- A finger barrier beside a lower roller, on the open face of a ring head. It also carries one end of a nip guard. One stands on each side of the roller, as mirror images in place; a single piece should serve both.
- Measure from the roller's axis, and from the ring's middle plane toward the front.
- It is fixed to the inside of a corner plate, at 100 in front. The roller's end face is at 50. The plate's edge runs 35 from the axis, on the ring's side.
- The guard's lip, 4 mm thick, lies against it from the ring's side, in line with that edge. Its M6 screw is 105 to the side of the axis and 77.5 in front.
- A sleeve 70 mm across surrounds the axle. No gap at sleeve or roller may exceed 10 mm.
- Shims 75 mm across are pushed in from the ring's side, against the corner plate, once the roller is in place.
- Load: a hand against the guard. 240 a year.

The barrier has to close the space beside the sleeve and still let a 75 mm shim in from the ring. A straight strip can't do both. If a pair stood 81 mm apart for the shim, each would leave over 15 mm to the sleeve.

So the strip is bent. A flat part, 40 mm long, lies along the corner plate's edge and takes the guard's lip. Then it turns 40° away from the ring, and a 43 mm leg ends 6 mm from the sleeve. The two leg ends are 81 mm apart, and the shim passes with 3 mm on each side.

The strip is 45 mm wide. With one edge on the corner plate, the other stands 5 mm from the roller's face.

The M6 thread is in the middle of the width, so the piece can be turned round for the other side of the roller. It is laser-cut from 5 mm S235, bent once, tapped, and welded to the plate.

The part in CadQuery (millimetres):

```python
"""Axle baffle. The origin is its thread, on the face that bears the guard's lip; the bent leg reaches to a lower axle's sleeve."""

import math

import cadquery as cq

BAFFLE_T = 5
BAFFLE_H = 45
BAFFLE_END = 15
BAFFLE_KNEE, BAFFLE_ANGLE, BAFFLE_BEND_R, BAFFLE_LEG = 25, 40, 5, 43


def bend_point(radius, angle):
    """Point of the bend in the XZ plane, at an angle from the knee."""
    a = math.radians(angle)
    return (BAFFLE_KNEE + radius * math.sin(a), BAFFLE_T + BAFFLE_BEND_R - radius * math.cos(a))


outer_r = BAFFLE_BEND_R + BAFFLE_T

baffle = (
    cq.Workplane("XZ")
    .moveTo(-BAFFLE_END, 0)
    .lineTo(BAFFLE_KNEE, 0)
    .threePointArc(bend_point(outer_r, BAFFLE_ANGLE / 2), bend_point(outer_r, BAFFLE_ANGLE))
    .polarLine(BAFFLE_LEG, BAFFLE_ANGLE)
    .polarLine(BAFFLE_T, BAFFLE_ANGLE + 90)
    .lineTo(*bend_point(BAFFLE_BEND_R, BAFFLE_ANGLE))
    .threePointArc(bend_point(BAFFLE_BEND_R, BAFFLE_ANGLE / 2), (BAFFLE_KNEE, BAFFLE_T))
    .lineTo(-BAFFLE_END, BAFFLE_T)
    .close()
    .extrude(BAFFLE_H / 2, both=True)
    .copyWorkplane(cq.Workplane("XY", origin=(0, 0, BAFFLE_T)))
    .hole(6)
)

result = baffle
```
